- Lower body of a 2 kg quadcopter, flown in rain. 3,000 a year.
- Datum: the plane of its landing feet, midway between the motors; x forward.
- Lid: meets it at z 85 + 0.085 x. A baffle under it, 84 mm wide at x 96, hangs down to z 82.
- Four arms, with tongues 17 × 10 mm at the lid's seam, start at x 82, y ±42 (heading 59° off the nose) and x -52, y ±40 (132°). Screws come from below, 17 and 28 mm along each.
- Gust load: 10 N up at a motor, 174 mm along the front arm.
- Battery: 70 × 45 mm, slides in from the tail, underside at z 19, up to x 61. Side catches at x -58, z 43. Its cap closes on the tail through a 2 mm foam gasket; the cap's face lies at x -74.8 at mid-height, and its top leans 3° aft.
- On the floor: charging coil, 70 × 56 × 6 mm, at x -27, and on it a heat sink, 66 × 54 × 8.6 mm, at x -35. It needs cold air from the tail at z 12.
- Circuit board: 64 × 80 mm at x 50, holes on 57 × 73, underside at z 8.5.
- A camera swings under the nose, ahead of x 100.
- Six fixed cameras, 9 mm across: in each flank at x -22, z 20 and at x 43, z 26, and in the floor at x 94.5, y ±16.
- Feet: four glued pads, 20 × 10 × 1.5 mm, at x -59 and 90, y ±40.

A light shell that must hold four arms gets its strength from its shape. The hull is a tub in PC-ABS with a 1.6 mm skin, flared into four shoulders that grip the arms' tongues.

A gust's 10 N at the motor acts 138 mm outside the shoulder, and presses the arm's inner end down with 10 × 138 / 19 = 73 N. A post 6.6 mm across at its top takes it. Each post is hollow from below, so short screws reach the arm; 1.8 mm of plastic is left under their heads.

Two rails carry the battery at z 19. The coil and its sink lie between them and end at z 18.2. A bulkhead at x 87 stands between the electronics and the open nose. Its middle ends at z 84, 8 mm under the lid's seam, and the lid's baffle hangs in front of the middle 84 mm of that gap. It is drawn 160 mm wide, so the skin cuts it off on both sides, at y ±75 at its top: at 100 mm, spray could pass it through the front shoulders, which reach past y ±70, by a gap of over 20 mm on each side. Beyond y ±42, where no baffle hangs, it rises to z 88. That leaves 0.5 mm under the arms' tongues. Beside them 4 mm stay open up to the seam, so before the hull is made, a printed one with its lid and arms must be hosed from the front.

Four 6 mm holes drain the floor. Over 2 mm holes surface tension would hold 4 × 0.072 / (9810 × 0.002) = 0.015 m of water, so water could stand up to the circuit board, 4.9 mm above the floor. Those of 6 mm hold 4.9 mm, of which 1.6 mm is in the skin. So at most 3.3 mm stand on the floor, 1.6 mm under the board.

The tail with its openings, and the holes in both flanks, lie across the mould's pull, so slides form them.

CAD program (build123d, mm):

```python
"""Hull."""

import math
from functools import cache
from build123d import *

COIL_AT = (-27, 0)
WHEELBASE = 342
FRONT_ARM = dict(root=(82, 42), motor=(WHEELBASE / 2, 191.5, 184), cant=5, depth=(17, 15), fin=(84, 17))
REAR_ARM = dict(root=(-52, 40), motor=(-WHEELBASE / 2, 171.5, 149), cant=3, depth=(24, 17), fin=(100, 10))
SKIN = 1.6
SEAM_Z = 85
SEAM_RISE = 0.085
BELLY_Z = 2
SHOULDER, SHOULDER_HALF, TONGUE, ROOT_SCREWS, ROOT_SEAT = 36, 13.5, (17, 10), (17, 28), 1.8
PILOT_D = 1.75
BAY = [(100, -20, 0), (200, -20, 0), (200, 91, 0), (150, 88, 40), (113, 76, 22), (102, 56, 22)]
BULKHEAD_X = 87
BULKHEAD_Z = 84
BULKHEAD_WIDTH, BULKHEAD_SIDE_Z, BAFFLE_WIDTH = 160, 88, 84  # the baffle is the lid's
GLIDES, GLIDE_SIZE = [(x, y) for x in (-59, 90) for y in (-40, 40)], (20, 10, 1.5)
WEEP_HOLES, PACK_RAIL_Y = [(x, y) for x in (13, 76) for y in (-22, 22)], 29.6
TAIL_SLOT, TAIL_SLOT_Z, TAIL_SLOT_PITCH = (11, 6), 12, 13
PACK_SIZE = (137, 70, 45)
PACK_Z = 19
BUCKLE_AT = (-58, 43)
PACK_CAP_X = -74.8
PACK_CAP_LEAN = 3
PACK_BAND = 3.3
PACK_GAP = 1.45
FLANK_EYES = [(-22, 20), (43, 26)]
BELLY_EYES = [(94.5, -16), (94.5, 16)]
EYE_D = 9
SCOOP = [(-20, 38, 0.5), (78, 34, 3), (84, 48, 3)]
VENT_X, VENT_PITCH, VENT_SIZE = 18, 24, (22, 3.5)
ESC_AT = (50, 0)
ESC_HOLES = (57, 73)
ESC_Z = 8.5


def turned(u, v, degrees):
    c, s = math.cos(math.radians(degrees)), math.sin(math.radians(degrees))
    return u * c - v * s, u * s + v * c


def slope(degrees):
    return math.tan(math.radians(degrees))


def grid_of(across, along, at=(0, 0)):
    return [(at[0] + i * across / 2, at[1] + j * along / 2) for i in (-1, 1) for j in (-1, 1)]


def oblong(across, along, radius, at=(0, 0)):
    return [(at[0] + i * across / 2, at[1] + j * along / 2, radius) for i, j in ((-1, -1), (1, -1), (1, 1), (-1, 1))]


def moved_in(points, inset):
    """The outline with all its sides moved inward."""
    out = []
    for before, here, after in zip(points[-1:] + points[:-1], points, points[1:] + points[:1]):
        a, b = (Vector(*here[:2]) - Vector(*before[:2])).normalized(), (Vector(*after[:2]) - Vector(*here[:2])).normalized()
        shift = Vector(-a.Y - b.Y, a.X + b.X) * (inset / (1 + a.dot(b)))
        radius = here[2] if len(here) > 2 else 0
        out.append((here[0] + shift.X, here[1] + shift.Y, radius and max(radius - math.copysign(1, a.cross(b).Z) * inset, 0.5)))
    return out


def outline(points, inset=0, plane=Plane.XY, height=0):
    """The face within an outline with rounded corners."""
    points, runs = moved_in(points, inset), []
    for before, here, after in zip(points[-1:] + points[:-1], points, points[1:] + points[:1]):
        at = Vector(*here[:2])
        a, b = (Vector(*before[:2]) - at).normalized(), (Vector(*after[:2]) - at).normalized()
        half = math.acos(max(-1, a.dot(b))) / 2
        reach = here[2] / math.tan(half)
        runs.append([at + a * reach, at + (a + b).normalized() * (here[2] / math.sin(half) - here[2]), at + b * reach] if here[2] else [at])
    edges = []
    for run, following in zip(runs, runs[1:] + runs[:1]):
        if len(run) == 3:
            edges.append(Edge.make_three_point_arc(*run))
        if (following[0] - run[-1]).length > 1e-6:
            edges.append(Edge.make_line(run[-1], following[0]))
    return plane.offset(height).location * Face(Wire(edges))


def prism(points, low, high, plane=Plane.XY, inset=0):
    return Solid.extrude(outline(points, inset, plane, low), plane.z_dir * (high - low))


def blend(faces):
    return Solid.make_loft([face.outer_wire() for face in faces], ruled=True)


def stack(points, levels, plane=Plane.XY):
    """A drafted solid: one outline at several (height, inset)."""
    return blend([outline(points, inset, plane, height) for height, inset in levels])


def spun(profile, at=(0, 0), plane=Plane.XY):
    """A solid of revolution about the plane's normal, from corners (radius, height)."""
    solid = Solid.revolve(outline(profile, plane=Plane.XZ), 360, Axis.Z)
    return plane.location * Pos(*at) * solid


def peg(d, low, high, at=(0, 0), plane=Plane.XY, draft=0):
    """A cylinder, or a cone that is d across at low and narrows toward high."""
    return spun([(0, low), (d / 2, low), (d / 2 - abs(high - low) * slope(draft), high), (0, high)], at, plane)


def arcs(polygon):
    """The curves that a closed control polygon stands for."""
    return [[(a + b) / 2, b, (b + c) / 2] for a, b, c in zip(polygon[-1:] + polygon[:-1], polygon, polygon[1:] + polygon[:1])]


def loop(polygon):
    return Wire([Edge.make_bezier(*arc) for arc in arcs(polygon)])


def flowing(*bands):
    """A smooth solid. Each band is a run of closed control polygons, and ends on the polygon that the next one starts from."""
    skin = [Face.make_bezier_surface(list(net)) for band in bands for net in zip(*map(arcs, band))]
    return Solid(Shell(skin + [Face(loop(ring)) for ring in (bands[0][0], bands[-1][-1])]))


def seam_z(x):
    return SEAM_Z + SEAM_RISE * x


def arm_heading(arm):
    return math.degrees(math.atan2(arm["motor"][1] - arm["root"][1], arm["motor"][0] - arm["root"][0]))


def arm_spot(arm, along, across=0):
    u, v = turned(along, across, arm_heading(arm))
    return arm["root"][0] + u, arm["root"][1] + v


def arm_place(arm, side):
    """An arm's frame: x runs out along it from its root, at the height of the hull's seam at the shoulder."""
    return Location((arm["root"][0], side * arm["root"][1], seam_z(arm_spot(arm, SHOULDER)[0])), (0, 0, side * arm_heading(arm)))


def shoulder(arm):
    return [arm_spot(arm, *at) for at in ((25, -SHOULDER_HALF - 1.5), (SHOULDER, -SHOULDER_HALF), (SHOULDER, -5), (SHOULDER, 5), (SHOULDER, SHOULDER_HALF),
                                          (25, SHOULDER_HALF + 1.5))]


def whole_plan(left):
    return [*left, *((x, -y) for x, y in reversed(left))]


SEAM_PLAN = whole_plan([(170, 22), (169, 42), (148, 42), (126, 43), (112, 46), *shoulder(FRONT_ARM), (62, 48), (36, 48), (-6, 48), (-34, 48), *shoulder(REAR_ARM),
                        (-74.5, 39), (-74.5, 20)])
BELLY_PLAN = whole_plan([(169, 22), (168, 41), (148, 41), (126, 42), (112, 45), *((x, 47) for x in (104, 98, 92, 86, 80, 72)), (60, 47.5), (36, 47.5), (-6, 47.5),
                         (-34, 47.5), *((x, 47.5) for x in (-41, -47, -53, -59, -65, -74)), (-74, 39), (-74, 20)])


def level(plan, inset, share, rise):
    """A control polygon at a share of the seam's height, raised by rise."""
    return [Vector(x, y, share * seam_z(x) + rise) for x, y, _ in moved_in(plan, inset)]


@cache
def hull_body(inset):
    """A drafted tub that flares into the four shoulders."""
    ring = lambda plan, share, rise=0: level(plan, inset + 3 * (1 - share), share, rise)
    floor, knee, flare = level(BELLY_PLAN, inset + 3, 0, BELLY_Z + 3 + inset / 2), ring(BELLY_PLAN, 0.58, 0.6 * inset), ring(SEAM_PLAN, 0.92, 0.6 * inset)
    return flowing([level(BELLY_PLAN, inset / 2 + 5.5, 0, BELLY_Z + inset), level(BELLY_PLAN, inset + 3, 0, BELLY_Z + inset), floor], [floor, knee],
                   [knee, ring(BELLY_PLAN, 0.76, 0.6 * inset), ring(SEAM_PLAN, 0.83, 0.6 * inset), flare], [flare, ring(SEAM_PLAN, 1, 2 * inset)])


def all_arms():
    return [(arm, side) for arm in (FRONT_ARM, REAR_ARM) for side in (1, -1)]


def root_screws(spots=ROOT_SCREWS):
    """The inner screw holds its arm by itself; the outer one goes on into the lid."""
    return [arm_place(arm, side) * Pos(along, 0, 0) for arm, side in all_arms() for along in spots]


def root_notches():
    """Where the arms' tongues pass through the shoulders."""
    width, height = TONGUE[0] / 2 + 0.3, TONGUE[1] / 2
    return [arm_place(arm, side) * prism([(-width, 0), (0.5 - width, -height), (width - 0.5, -height), (width, 0), (width - 0.5, height), (0.5 - width, height)], 31,
                                         42, Plane.YZ) for arm, side in all_arms()]


def vent_notches():
    half, depth = VENT_SIZE[0] / 2, VENT_SIZE[1]
    notch = lambda x: [(x + u, seam_z(x + u) + v) for u, v in ((0.8 - half, -depth), (half - 0.8, -depth), (half, 1), (-half, 1))]
    return [prism(notch(VENT_X + k * VENT_PITCH), -60, 60, Plane.XZ) for k in (-1, 0, 1)]


def pack_land():
    """The flat that the battery's gasket bears on."""
    return stack(oblong(*PACK_SIZE[1:], 4), [(PACK_GAP, -PACK_BAND - 0.1), (PACK_GAP + 1.5, -PACK_BAND - 0.5)], pack_cap())


def battery_opening():
    return stack(oblong(PACK_SIZE[1] + 0.6, PACK_SIZE[2] + 0.6, 4.3, (0, PACK_Z + PACK_SIZE[2] / 2)), [(-66, 0), (-100, -0.5)], Plane.YZ)


def tail_slots():
    """Cold air blows in through these to the coil's heat sink."""
    return [stack(oblong(*TAIL_SLOT, 1.5, ((k - 1.5) * TAIL_SLOT_PITCH, TAIL_SLOT_Z)), [(-69, 0), (-100, -0.5)], Plane.YZ) for k in range(4)]


def flank_pins(side):
    """What the side slide leaves open: two camera holes, the battery buckle's window and the scoop in the flank."""
    flank = Plane((0, 0, 0), x_dir=(1, 0, 0), z_dir=(0, -1, 0))
    return [peg(EYE_D + 0.1, -side * 41, -side * 70, at, flank)
            for at in FLANK_EYES] + [prism(oblong(5, 14, 1, BUCKLE_AT), -side * 41, -side * 70, flank), prism(SCOOP, -side * 45.35, -side * 70, flank)]


def pack_cap():
    """The face of the battery's cap that looks at the hull."""
    return Plane((PACK_CAP_X, 0, PACK_Z + PACK_SIZE[2] / 2), x_dir=(0, 1, 0), z_dir=(1, 0, slope(PACK_CAP_LEAN)))


seat = -TONGUE[1] / 2
with BuildPart() as inside:
    add([place * peg(7.6, seat - 40, seat, draft=0.7) for place in root_screws()])
    # The bulkhead closes the front shoulders too, and is lower behind the lid's baffle
    dip = stack(oblong(9, BAFFLE_WIDTH, 0, (BULKHEAD_X, 0)), [(BULKHEAD_Z, 0), (BULKHEAD_Z + 9, -0.1)])
    add(stack(oblong(2.7, BULKHEAD_WIDTH, 0, (BULKHEAD_X, 0)), [(BELLY_Z, 0), (BULKHEAD_SIDE_Z, 0.79)]).cut(dip))
    # Battery rails, side guides and board posts
    add([stack(oblong(78, 1.6, 0, (COIL_AT[0], side * PACK_RAIL_Y)), [(BELLY_Z, 0), (PACK_Z, 0.25)]) for side in (-1, 1)])
    add([stack(oblong(2, 16, 0, (x, side * (PACK_SIZE[1] / 2 + 8.1))), [(BELLY_Z, 0), (42, 0.5)]) for x in (-38, 4) for side in (-1, 1)])
    add([peg(4.6, BELLY_Z, ESC_Z, at, draft=1) for at in grid_of(*ESC_HOLES, ESC_AT)])
with BuildPart() as hull:
    add([hull_body(0), *(stack(oblong(GLIDE_SIZE[0] - 1, GLIDE_SIZE[1] - 2, 3, at), [(BELLY_Z + 3.5, 0), (GLIDE_SIZE[2], 0.1)]) for at in GLIDES)], clean=False)
    add(pack_land(), clean=False)
    add(hull_body(SKIN).cut(*inside.solids()), mode=Mode.SUBTRACT, clean=False)
    add(prism(BAY, -60, 60, Plane.XZ), mode=Mode.SUBTRACT, clean=False)
    add([place * peg(5, seat - 32, seat - ROOT_SEAT, draft=0.7) for place in root_screws()] + [place * peg(2.5, seat - 3, seat + 1) for place in root_screws()],
        mode=Mode.SUBTRACT, clean=False)
    add([peg(PILOT_D, ESC_Z + 1, BELLY_Z + 0.9, at) for at in grid_of(*ESC_HOLES, ESC_AT)] + [peg(EYE_D + 0.1, 0, 6, at) for at in BELLY_EYES], mode=Mode.SUBTRACT,
        clean=False)
    add([peg(6, 0, 6, at) for at in WEEP_HOLES], mode=Mode.SUBTRACT, clean=False)  # 2 mm ones would hold water up to the board
    add([*vent_notches(), *root_notches(), battery_opening(), *tail_slots(), *flank_pins(1), *flank_pins(-1)], mode=Mode.SUBTRACT, clean=False)

result = hull.part
```
